In a cups-down vacuum gripper, this 42 x 60 mm plate holds one loose 1.5 mm steel ball behind each suction cup, below a shared vacuum chamber. Datum: centre of the cup-side face, X along the 42 mm side.
- Two fields, centred at Y ±15: nine columns at 4.5 mm, seven rows at 4.1 mm. Rows shift +0.5 and -0.5 mm in X by turns, the outermost +0.5.
- Four places a field, X -14 and 13, 8.2 mm either side of its centre, take M2 screws instead, reaching 3.7 mm in.
- A stop level with the face holds the open ball. It must shut at 0.25 L/min or less, then still bleed about 0.04 L/min at 60 kPa.
- Seal rings of 2.4 mm bore press round each valve and each cup-side screw.
- M2 screws from the chamber side reach 3.4 mm in at X -11.85 and 10.65, Y -16.6, 0 and 16.6, each through a 2 x 0.8 O-ring that seals on the plate.
- Dowels, 1.5 x 14, stand 4.4 mm proud at X -16.25 and 15.25, Y -13.4 and 16.6.
- Limit 35 g; 1,500 yearly.

The shut-off flow fixes the pocket. The ball's 0.134 mN over 1.77 mm² is 76 Pa, or about 11 m/s of air without friction. A 1.65 H10 pocket leaves at most 0.48 mm² round the ball, which at that speed would pass 0.32 L/min, over the 0.25 allowed. But the gap is at most 0.095 mm wide, and friction along its narrowest 0.44 mm or so takes 12 x 0.000018 x 0.00044 / 0.000095², about 10.5 Pa for each m/s. At 5.5 m/s friction takes 58 Pa and the air's speed 18 Pa, which makes up the 76 Pa. So a centred ball lifts at about 0.16 L/min, and one that leans on the pocket's wall at about 0.20, inside the 0.25 allowed.

The seat is the drill's own 118° point, which saves a second tool at 118 valves. The ball touches it on a 0.77 mm circle. A centred 0.6 mm throat would lie inside that circle and seal fully. Set 0.2 mm off centre, it notches the circle and gives the bleed.

Aluminium 6061-T6, milled and drilled from both faces, weighs about 25 g; steel would be near 73 g. At 4 mm thick the plate takes the pocket, the throat and both sets of screws. The M2 threads run right through, so there are no blind taps. About 0.85 mm of wall remains between a chamber-side screw and the nearest pocket. Dowel holes are 1.55 mm, for retaining compound that also seals them.

CAD program (build123d, mm):

```python
"""Double valve plate, drawn cup side up.

The origin is the centre of the chamber-side face; the datum, the cup-side face, lies at Z = 4.
"""

import math
from build123d import *

PAD_L = 42
PAD_W = 30
CORNER = 1.5  # upright corners of all layers
COLUMNS = 9
ROWS = 7
PITCH_X = 4.5
PITCH_Y = 4.1
STAGGER = 1  # between one row and the next
SCREW_COLUMN = 3  # the pad screws take the place of these cups, counted from the middle
SCREW_ROW = 2
PLATE_T = 4
EDGE_BREAK = 0.15
THREAD_BREAK = 0.1  # at the mouths of the M2 threads, inside their seals
POCKET_D = 1.65
POCKET_DEPTH = 1.8  # to the start of the seat
SEAT_ANGLE = 118  # the seat is the drill's point
THROAT_D = 0.6
BLEED_OFFSET = 0.2  # the throat is off centre and notches the ball's line of contact, so a shut valve still bleeds
DOWEL_HOLE = 1.55  # retaining compound holds the dowel and seals its hole
SCREW_D = 2
SEAT_SLOPE = math.tan(math.radians(90 - SEAT_ANGLE / 2))
SEAT_APEX = POCKET_DEPTH + POCKET_D / 2 * SEAT_SLOPE  # below the top of the valve plate
GRID = [(i, j) for j in range(-(ROWS // 2), ROWS // 2 + 1) for i in range(-(COLUMNS // 2), COLUMNS // 2 + 1)]
PLACES = {(i, j): (i * PITCH_X + (STAGGER if j % 2 else -STAGGER) / 2, j * PITCH_Y) for i, j in GRID}
PAD_SCREWS = [at for (i, j), at in PLACES.items() if (abs(i), abs(j)) == (SCREW_COLUMN, SCREW_ROW)]
CUPS = [at for at in PLACES.values() if at not in PAD_SCREWS]
GAP_Y = 1.6
DOWEL_COLUMN = 3.5
POST_COLUMN = {1: 1.5, 2: 2.5}
POST_ROWS = {1: (GAP_Y - 2 * PITCH_Y, 2 * PITCH_Y - GAP_Y), 2: (-PAD_W / 2 - GAP_Y, 0, PAD_W / 2 + GAP_Y)}
DOWELS = [(side * DOWEL_COLUMN * PITCH_X - STAGGER / 2, GAP_Y) for side in (-1, 1)]
UP = (Align.CENTER, Align.CENTER, Align.MIN)


def pad_centres(pads):
    return [(k - (pads - 1) / 2) * PAD_W for k in range(pads)]


def on_pads(places, pads):
    """The places of one pad, repeated for each pad of a gripper."""
    return [(x, y + centre) for centre in pad_centres(pads) for x, y in places]


def body_screws(pads):
    return [(side * POST_COLUMN[pads] * PITCH_X - (STAGGER + BLEED_OFFSET) / 2, y) for side in (-1, 1) for y in POST_ROWS[pads]]


def turned(profile):
    """A solid of revolution about Z from (radius, z) points."""
    with BuildPart() as solid:
        with BuildSketch(Plane.XZ) as section:
            Polygon(*profile, align=None)
        revolve(section.sketch, Axis.Z)
    return solid.part


pads = 2

pocket = turned([(0, PLATE_T - SEAT_APEX), (POCKET_D / 2, PLATE_T - POCKET_DEPTH), (POCKET_D / 2, PLATE_T), (0, PLATE_T)])
with BuildPart() as valve:
    add(pocket)
    with Locations((-BLEED_OFFSET, 0)):
        Cylinder(THROAT_D / 2, PLATE_T - POCKET_DEPTH, align=UP)
with BuildPart() as plate:
    with BuildSketch():
        RectangleRounded(PAD_L, pads * PAD_W, CORNER)
    extrude(amount=PLATE_T)
    chamfer(plate.edges().filter_by(Plane.XY), EDGE_BREAK)
    with Locations(*on_pads(CUPS, pads)):
        add(valve.part, mode=Mode.SUBTRACT)
    with Locations(*[(x, y, PLATE_T) for x, y in on_pads(DOWELS, pads)]):
        CounterSinkHole(DOWEL_HOLE / 2, DOWEL_HOLE / 2 + EDGE_BREAK, counter_sink_angle=90)
    with Locations(*[(x, y, PLATE_T) for x, y in on_pads(PAD_SCREWS, pads)]):
        CounterSinkHole(SCREW_D / 2, SCREW_D / 2 + THREAD_BREAK, counter_sink_angle=90)
    with Locations(*[Plane((x, y, 0), z_dir=(0, 0, -1)) for x, y in body_screws(pads)]):
        CounterSinkHole(SCREW_D / 2, SCREW_D / 2 + THREAD_BREAK, counter_sink_angle=90)

result = plate.part
```
